Switches, a display and a charging socket sit in a recess in a vehicle's flat side, so that nothing catches on passing racks. This part is the recess's surround, between the side sheet and the panel that carries the devices.

Take the centre of the opening on the outside surface as datum. The side is 1.9 mm sheet with an opening 320 mm long and 68 mm high, corner radius 14. The panel's front must lie 20 mm in, because the tallest knob stands 20 mm off it. The panel is 332 × 80 mm and closes the back. Hands will touch the inside, so leave no steps or sharp edges. The load is only a push on a button. We build 150 vehicles a year, with one recess of this length in each.

Drawing this recess in one piece would need a press tool, which 150 a year can't repay. A strip of 1.52 mm DC01, laser-cut and rolled into a closed frame, gives the same surface.

The strip is 18.1 mm wide. With the 1.9 mm side sheet in front, that sets the panel exactly 20 mm in. The inside is 320 × 68 mm with 14 mm corners, the same as the opening, so a hand meets no step.

The ends butt in the middle of the long upper side, where the strip is straight and the seam is easy to weld and dress. The panel stands out about 4.5 mm beyond the frame all round, which leaves a corner for the weld at the back, out of sight.

The part in OpenSCAD (millimetres):

```openscad
// Service wall. The origin is in the middle of the panel's front, 20 mm in from the datum; +Z points out of the vehicle, +Y up.

$fn = 96;

STRIP_T = 1.52;
SHEET_T = 1.9;
SEAM_GAP = 0.2;
POCKET_H = 68;
POCKET_R = 14;
POCKET_DEEP = 20;
SERVICE_L = 320;
length = SERVICE_L;

module rounded_rectangle(l, h, r) {
    offset(r = r)
        square([l - 2 * r, h - 2 * r], center = true);
}

module wall() {
    linear_extrude(height = POCKET_DEEP - SHEET_T)
        difference() {
            rounded_rectangle(length + 2 * STRIP_T, POCKET_H + 2 * STRIP_T, POCKET_R + STRIP_T);
            rounded_rectangle(length, POCKET_H, POCKET_R);
            translate([-SEAM_GAP / 2, 0])
                square([SEAM_GAP, POCKET_H]);
        }
}

wall();
```
